This frame carries a 180 µm polyester cloth over the dirt tub of a pool cleaner. Water rises through it; the owner lifts it out to rinse.

- Datum: the tub's ledge, z = 0, and the tub's centre. The tub's rim is a superellipse, 265 x 302 mm, exponent 3.5.
- The recess wall is 2.8 mm inside the rim; the ledge ends 5.2 mm inside it. No dirt may pass there.
- Ribs of the lid above stop at z = 5, close to the rim all round. Four feet, 12 x 2.4 mm, stop at z = 4.5 at x ±31, y ±36.
- A rubber plug at x 45.5, y 0 has its underside at z = 4.9. The frame must keep it from dropping out.
- Clogged cloth pushes up with 2 kPa.
- Free height for fingers: 29 mm, at y ±60 to ±110.
- Chlorinated water. 50,000 a year.

Cloth and frame must be one piece without a gap, so I mould PP over the cloth. PP stands chlorine and flexes when it is handled.

The edge follows the tub's rim 3.2 mm inside it. That leaves 0.4 mm of play and a 2 mm lap on the ledge, 1.6 mm at worst. The flange is 2.3 mm thick and about 10 mm wide, with a 2.2 mm upstand to z = 5, where the lid's ribs press.

The cloth lies on the underside, so the flow pushes it against the grid. Ribs 3 mm wide and 4.5 mm high stand at pitches of 31 and 36 mm, which puts crossings under the four feet and a rib 0.4 mm below the plug. From a foot to the frame's end is about 110 mm: 0.062 N/mm x 110² / 8 = 94 N mm, or about 11 MPa in a rib. Ribs without a foot lean on their neighbours, so the grid needs a test.

Two upright tabs at y ±90 reach z = 14 for the fingers.

The part in build123d (millimetres):

```python
"""Filter frame."""

import math
from itertools import accumulate, pairwise
from build123d import *

THIN_WALL = 2.5
DRAFT = 1
HALF_W = 132.5
HALF_L = 151
FULLNESS = 3.5
FILTER_H = 5
MESH_T = 0.3
FILTER_GAP = 3.2
FILTER_FLANGE = 13
FILTER_RIBS, FILTER_RIB_W, FILTER_RIB_H = (31, 36), 3, 4.5  # pitch across and along


def grown(size, by):
    """A diameter, or a (width, length, corner radius), larger all round."""
    return (size[0] + 2 * by, size[1] + 2 * by, max(size[2] + by, 0.2) if size[2] else 0) if isinstance(size, tuple) else size + 2 * by


def outline(size, z):
    with BuildSketch(Plane.XY.offset(z)) as sketch:
        if not isinstance(size, tuple):
            Circle(size / 2)
        elif size[2]:
            RectangleRounded(*size)
        else:
            Rectangle(*size[:2])
    return sketch.sketch.face().outer_wire()


def prism(size, z0, z1, draft=DRAFT):
    """That outline at z0, narrowing by the draft on its way to z1."""
    if not draft:
        return Solid.extrude(Face(outline(size, z0)), (0, 0, z1 - z0))
    return Solid.make_loft([outline(size, z0), outline(grown(size, -abs(z1 - z0) * math.tan(math.radians(draft))), z1)], ruled=True)


def pad(size, z0, z1, places=((0, 0),), draft=DRAFT, mode=Mode.ADD):
    """A drafted boss, rib or plate at each place."""
    solid = prism(size, z0, z1, draft)
    with Locations(*places):
        add(solid, mode=mode)


def pair(across, at=(0, 0), along=0):
    return [(at[0] + s * across / 2, at[1] + s * along / 2) for s in (-1, 1)]


def half_spline(points, side=1, steps=None):
    points = [Vector(side * x, y, z) for x, y, z in points]
    steps = steps or [0, *accumulate((b - a).length for a, b in pairwise(points))]
    ways = [Vector(points[1].X / steps[1], 0, 0), Vector(-points[-2].X / (steps[-1] - steps[-2]), 0, 0)]
    return Edge.make_spline(points, ways, parameters=steps, scale=False)


def mirrored_wire(half, steps=None):
    """A smooth closed outline through the points of its +x half, from the nose to the tail."""
    return Wire([half_spline(half, side, steps) for side in (1, -1)])


def plan_points(half_w, front, rear, fullness, middle=0, count=16):
    """The +x half of a superellipse."""
    points = []
    for k in range(count + 1):
        sin, cos = math.sin(k * math.pi / count), math.cos(k * math.pi / count)
        r = (abs(sin) ** fullness + abs(cos) ** fullness) ** (-1 / fullness)
        points.append((round(half_w * r * sin, 6), middle - (front if cos > 0 else rear) * r * cos))
    return points


PLAN_STEPS = [0, *accumulate(math.dist(a, b) for a, b in pairwise(plan_points(HALF_W, HALF_L, HALF_L, FULLNESS)))]


def rim(inset, z, end_inset=None, fullness=FULLNESS):
    reach = HALF_L - (inset if end_inset is None else end_inset)
    return mirrored_wire([(x, y, z) for x, y in plan_points(HALF_W - inset, reach, reach, fullness)], PLAN_STEPS)


def rim_plate(inset, z0, z1, lean=0.0):
    return Solid.make_loft([rim(inset, z0), rim(inset + lean, z1)], ruled=True)


MESH_INSET = FILTER_GAP + 4


def make_filter_mesh():
    with BuildPart() as mesh:
        extrude(Face(rim(MESH_INSET, 0)), MESH_T, dir=(0, 0, 1))
    return mesh.part


with BuildPart() as frame:
    add(rim_plate(FILTER_GAP, 0, FILTER_H, 0.1))
    add(rim_plate(FILTER_GAP + 2.2, 2.3, FILTER_H + 1, -0.1), mode=Mode.SUBTRACT)
    add(rim_plate(FILTER_FLANGE, -1, 3, -0.1), mode=Mode.SUBTRACT)
    with BuildPart(mode=Mode.PRIVATE) as grid:
        pad((FILTER_RIB_W, 2 * HALF_L, 0), 0, FILTER_RIB_H, [(k * FILTER_RIBS[0], 0) for k in range(-3, 4)])
        pad((2 * HALF_W, FILTER_RIB_W, 0), 0, FILTER_RIB_H, [(0, k * FILTER_RIBS[1]) for k in range(-3, 4)])
        add(rim_plate(FILTER_GAP + 1, -1, FILTER_H), mode=Mode.INTERSECT)
    add(grid.part)
    pad((THIN_WALL, 24, 1), 2, FILTER_H + 9, pair(0, along=5 * FILTER_RIBS[1]))  # finger tabs
    add(make_filter_mesh(), mode=Mode.SUBTRACT)

result = frame.part
```
